Between the motor and the roller of a floor cleaner's main brush sits one intermediate gear, in a closed case. Please design it.

It turns on a fixed 2 mm steel pin, between two flat thrust faces 5 mm across and 9.0 mm apart. Take the face on the output side as zero. The output gear has 35 teeth of module 0.7, profile shift -0.3, at 17.85 mm centre distance, and lies from 0.1 to 4.1. Its shaft runs on from there as a 2.4 mm journal, past the level of the far thrust face. The motor's pinion has 16 teeth of module 0.6, shift +0.3, at 20.7 mm, and lies from 4 to 9. Pressure angle is 20 degrees throughout. Both mating gears are acetal.

The total reduction must be about 7.25:1. The roller runs at 1,100 rpm and peaks at 0.25 N m when hair drags on it. Quiet running matters, and nobody will ever grease it again. 500,000 a year.

The centre distances settle the teeth: 53 of module 0.6 toward the motor and 16 of module 0.7 toward the output, so 53/16 × 35/16 = 7.25. Their shifts are equal and opposite to the mating gears', which keeps the standard distances. The +0.3 on the small pinion also avoids undercut. The large wheel, 32.6 mm across its tips, passes the output's journal by 0.3 mm.

I mould both in one piece of acetal, which runs quietly on steel with little grease. On its own kind it squeaks and wears when dry, so both meshes and the pin are greased at assembly, with a grease that suits acetal and the case's plastic; the closed case keeps it in. The pinion carries 250 ÷ 2.19 ÷ 5.6 = 20 N at the peak, roughly 20 MPa at the tooth root.

The large wheel is 4 mm wide, but its web only 2.2, with 1.6 mm of rim under the teeth. Even walls cool evenly and keep it round. The pinion is the exception, with 3.9 mm from bore to tooth root: it sets the packing time, and its teeth need their own allowance for shrinkage in the mould. A 0.4 mm hub holds the wheel off the thrust face, so only a small ring rubs. The bore has 0.1 mm of play on the pin, and the length of 8.8 leaves 0.2 in the case.

The part in build123d (millimetres):

```python
"""Brush gear, drawn the other way up than in the case: z = 0 is the hub's end, which faces the thrust face at 9.0, and z runs toward the face at zero."""

import math
from functools import cache
from build123d import *

DRAFT = 0.6  # degrees, a default only: every outline here is extruded straight
THIN = 2.0
PLAY = 0.1
SHIFT, BACKLASH, FACE = 0.3, 0.12, 4.0
GEAR_PIN = (2.0, 14.0)
PIN_BOSS = 1.0
HUB = 0.4
END_PLAY = 0.1
CASE_H = 15.0
BRUSH_TRAIN = [(0.6, 16, 53), (0.7, 16, 35)]
BRUSH_CASE_H = 13.0


def sin(degrees):
    return math.sin(math.radians(degrees))


def cos(degrees):
    return math.cos(math.radians(degrees))


def tan(degrees):
    return math.tan(math.radians(degrees))


def polar(radius, angle, about=(0, 0)):
    return about[0] + radius * cos(angle), about[1] + radius * sin(angle)


CUT = Mode.SUBTRACT


def outline(points, r=0.0):
    """A polygon. A third number at a point, or r, rounds that corner."""
    face = Face(Wire.make_polygon([(p[0], p[1], 0) for p in points]))
    for p in points:
        if radius := p[2] if len(p) > 2 else r:
            face = face.fillet_2d(radius, [face.vertices().sort_by_distance((p[0], p[1], 0))[0]])
    return face


def drafted(face, z0, z1, draft=DRAFT):
    """An outline at z0, extruded to z1 and narrowing on the way."""
    solid = Solid.extrude(face.face().moved(Pos(0, 0, z0)), (0, 0, z1 - z0))
    sides = [f for f in solid.faces() if abs(f.normal_at().Z) < 0.5]
    return solid.draft(sides, Plane((0, 0, z0), z_dir=(0, 0, z1 - z0)), draft) if draft else solid


def turned(points, at=(0, 0), start=0, angle=360):
    """A profile of (radius, z) revolved about the upright through at."""
    return Solid.revolve(Plane.XZ * outline(points), angle, Axis.Z).moved(Location((*at[:2], 0), (0, 0, start)))


def rod(d, z0, z1, at=(0, 0)):
    return turned([(0, z0), (d / 2, z0), (d / 2, z1), (0, z1)], at)


def bore(d, mouth, end, at=(0, 0), lead=0.3):
    """A hole with a lead-in chamfer at its mouth."""
    step = math.copysign(lead, end - mouth)
    return turned([(0, mouth), (d / 2 + lead, mouth), (d / 2, mouth + step), (d / 2, end), (0, end)], at)


@cache
def teeth(module, count, shift):
    """The outline of an involute spur gear, 20 degrees, with a tooth on +x."""
    pitch = module * count / 2
    base, root, tip = pitch * cos(20), pitch + module * (shift - 1.25), pitch + module * (shift + 1)
    involute = lambda r: math.tan(a := math.acos(min(base / r, 1))) - a
    half = lambda r: math.degrees((math.pi / 2 + 2 * shift * tan(20) - BACKLASH) / count + involute(pitch) - involute(r))
    low, edges = max(base, root), []
    for k in range(count):
        at, step = 360 * k / count, 360 / count
        for hand in (-1, 1):
            edges.append(Edge.make_three_point_arc(*(polar(r, at + hand * half(r)) for r in (root, (low + tip) / 2, tip))))
        edges.append(Edge.make_line(polar(tip, at - half(tip)), polar(tip, at + half(tip))))
        edges.append(Edge.make_line(polar(root, at + half(root)), polar(root, at + step - half(root))))
    return Face(Wire(edges))


GEAR_FOOT, GEAR_TOP = THIN + PIN_BOSS + END_PLAY, CASE_H - PIN_BOSS - END_PLAY


def wheel_blank(stage, hub, face=FACE):
    """Teeth on a rim and a web, from z = 0 up."""
    module, _, count = stage
    rim_inside = module * (count / 2 - SHIFT - 1.25) - 1.6
    with BuildPart() as blank:
        add(drafted(teeth(module, count, -SHIFT), 0, face, 0))
        add(turned([(hub / 2, 0), (rim_inside, 0), (rim_inside - 0.2, face - 2.2), (hub / 2 + 0.1, face - 2.2)]), mode=CUT)
    return blank.part


def cluster(stage, following, long=GEAR_TOP - GEAR_FOOT):
    """One stage's wheel with the next stage's pinion on top, to turn on a pin."""
    with BuildPart() as gear:
        add(Pos(0, 0, HUB) * wheel_blank(stage, GEAR_PIN[0] + 3.4))
        add([drafted(teeth(following[0], following[1], SHIFT), HUB + FACE, long, 0), rod(GEAR_PIN[0] + 2.6, 0, HUB)])
        add(bore(GEAR_PIN[0] + PLAY, 0, long, lead=0.2), mode=CUT)
    return gear.part


BRUSH_GEAR_L = BRUSH_CASE_H - THIN - 2 * (PIN_BOSS + END_PLAY)


@cache
def make_brush_gear():
    return cluster(*BRUSH_TRAIN, BRUSH_GEAR_L)


result = make_brush_gear()
```
